- The moving flap of a pulse-jet engine's air valve: it opens for fresh air and shuts against each explosion, 100 times a second or more.
- Seat: a flat steel plate with six 7 mm air holes on a 24 mm circle.
- Centre: an 8 mm stem. A support clamps the flap round it, out to 12 mm diameter.
- From there the support slopes away, leaving 1.5 mm of lift at 32 mm diameter.
- Housing: 40 mm bore; the air passes round the flap's edge.
- Pressure on closing: 0.3 bar.
- Petrol vapour and warmth.
- 60 a year for new engines, plus spares.

Petrol vapour rules out ordinary rubber, so this is FKM, die cut from 0.5 mm sheet. A thin flap is light enough to follow the pulses. Over a 7 mm hole, 0.3 bar bends it with only 0.75 × 0.03 × 3.5² / 0.5² = 1.1 MPa.

The air holes reach out to 31 mm diameter. At 34 mm the flap covers them with 1.5 mm to spare and leaves a 3 mm ring for air inside the housing. Towards the centre, 2.5 mm of rubber lies between the clamped zone and the holes.

The 8.3 mm hole slips over the stem. Flat and the same on both faces, the flap can be turned over or replaced in a minute once the valve is out.

The part in FreeCAD (millimetres):

```python
"""Diaphragm."""

import FreeCAD as App
import Part
from FreeCAD import Vector

BOLT_HOLE = 8.3


def washer(d, bore, t):
    return Part.makeCylinder(d / 2, t).cut(Part.makeCylinder(bore / 2, t))


diaphragm = washer(34, BOLT_HOLE, 0.5)

result = diaphragm
Part.show(result)
```
